- Closes the open back edge between two frame plates of hand pliers, from near the main pivot to the grip, keeping out dirt and giving the palm a smooth face.
- The plates are 2.5 mm thick and 5.2 mm apart. Coordinates are in their plane, from the tool's main pivot.
- Their edge runs along y = −26.7, turns on a 4 mm radius about (8.6, −22.7), then rises at 18.9° for 56 mm. There it turns outward by 7.8°, and the grip begins 3 to 4 mm further on.
- A 4 mm rivet shoulder crosses the gap at (7, −21.8) and can hold one end.
- The grip has a slot beyond the 56 mm point, reaching 2 mm outside the line of the plates' 18.9° edge.
- It is put in before the second plate and the grip; no fastener of its own.
- Only hand pressure acts on it.
- 50,000 a year.

With only hand pressure to carry, soft DC01 sheet is enough, and it bends easily. The grip slot sets 2 mm thickness. One die notches, curls, bends and cuts the strip off.

One end curls halfway over the rivet with a 4.1 mm bore, so it hooks on without a fastener. The other end is a 14 mm tongue that the grip traps. Both ends are 5 mm wide. That lets the hook pass between the plates, which are 5.2 mm apart, and the tongue too, where their edges turn outward across it.

Between them the strip widens to 10.2 mm, flush with the plates' outer faces, and lies on both edges. The wide part starts 0.5 mm after the tight bend beside the rivet, so that bend is made only in the narrow neck.

The part in CadQuery (millimetres):

```python
"""Back strip."""

from math import acos, atan2, cos, degrees, radians, sin
import cadquery as cq


def polar(radius, angle):
    return cq.Vector(radius * cos(radians(angle)), radius * sin(radians(angle)))


def heading(v):
    return degrees(atan2(v.y, v.x))


PLATE, GAP = 2.5, 5.2
FACE = GAP / 2 + PLATE
PLAY = 0.1
FIXED_GRIP = cq.Plane((71.5, 17, 0), polar(1, 8.5), (0, 0, -1))
TANG_ROOT, TANG_ROOT_R = FIXED_GRIP.toWorldCoords((-11, 28.6)), -5
STRIP_RIVET = cq.Vector(7, -21.8)
SHOULDER_D = 4
BACK_Y, KNEE_R = -26.7, 4
KNEE = cq.Vector(8.6, BACK_Y + KNEE_R)
STRIP_T, STRIP_R, STRIP_END, STRIP_RELIEF = 2, 1, 56, 0.5
TONGUE_W, TONGUE_L, STRIP_EYE_R = 5, 14, (SHOULDER_D + PLAY) / 2
# the straight edge that joins the knee to the hollow at the tang's root
BACK_SLOPE = heading(TANG_ROOT - KNEE) + 90 - degrees(acos((KNEE_R - TANG_ROOT_R) / (TANG_ROOT - KNEE).Length))
STRIP_BACK = cq.Plane(KNEE + polar(KNEE_R, BACK_SLOPE - 90), polar(1, BACK_SLOPE), (0, 0, 1))
STRIP_BEND = cq.Vector(STRIP_RIVET.x - STRIP_EYE_R + STRIP_R, BACK_Y + STRIP_R)

eye_r, bend_r, knee_r = STRIP_EYE_R + STRIP_T, STRIP_R + STRIP_T, KNEE_R + STRIP_T
side = (
    cq.Workplane("XY")
    # outer face, from the eye to the tongue
    .moveTo(STRIP_RIVET.x + eye_r, STRIP_RIVET.y)
    .threePointArc(STRIP_RIVET + polar(eye_r, 90), STRIP_RIVET + polar(eye_r, 180))
    .lineTo(STRIP_BEND.x - bend_r, STRIP_BEND.y)
    .threePointArc(STRIP_BEND + polar(bend_r, 225), STRIP_BEND + polar(bend_r, 270))
    .lineTo(KNEE.x, BACK_Y - STRIP_T)
    .threePointArc(KNEE + polar(knee_r, 270 + BACK_SLOPE / 2), KNEE + polar(knee_r, 270 + BACK_SLOPE))
    .polarLine(STRIP_END + TONGUE_L, BACK_SLOPE)
    # inner face, back to the eye
    .polarLine(STRIP_T, BACK_SLOPE + 90)
    .polarLine(STRIP_END + TONGUE_L, BACK_SLOPE + 180)
    .threePointArc(KNEE + polar(KNEE_R, 270 + BACK_SLOPE / 2), KNEE + polar(KNEE_R, 270))
    .lineTo(STRIP_BEND.x, BACK_Y)
    .threePointArc(STRIP_BEND + polar(STRIP_R, 225), STRIP_BEND + polar(STRIP_R, 180))
    .lineTo(STRIP_RIVET.x - STRIP_EYE_R, STRIP_RIVET.y)
    .threePointArc(STRIP_RIVET + polar(STRIP_EYE_R, 90), STRIP_RIVET + polar(STRIP_EYE_R, 0))
    .close()
)
tongue = side.extrude(TONGUE_W / 2, both=True)

# full width where it lies on the plates' edges
start, end = STRIP_BEND.x + STRIP_RELIEF, STRIP_BACK.toWorldCoords
seat = (
    cq.Workplane("XY")
    .polyline([(start, BACK_Y + 1), (start, BACK_Y - 5), end((STRIP_END, -5)), end((STRIP_END, 1))])
    .close()
    .extrude(FACE, both=True)
)
wide = side.toPending().extrude(FACE, both=True).intersect(seat)

result = tongue.union(wide)
```
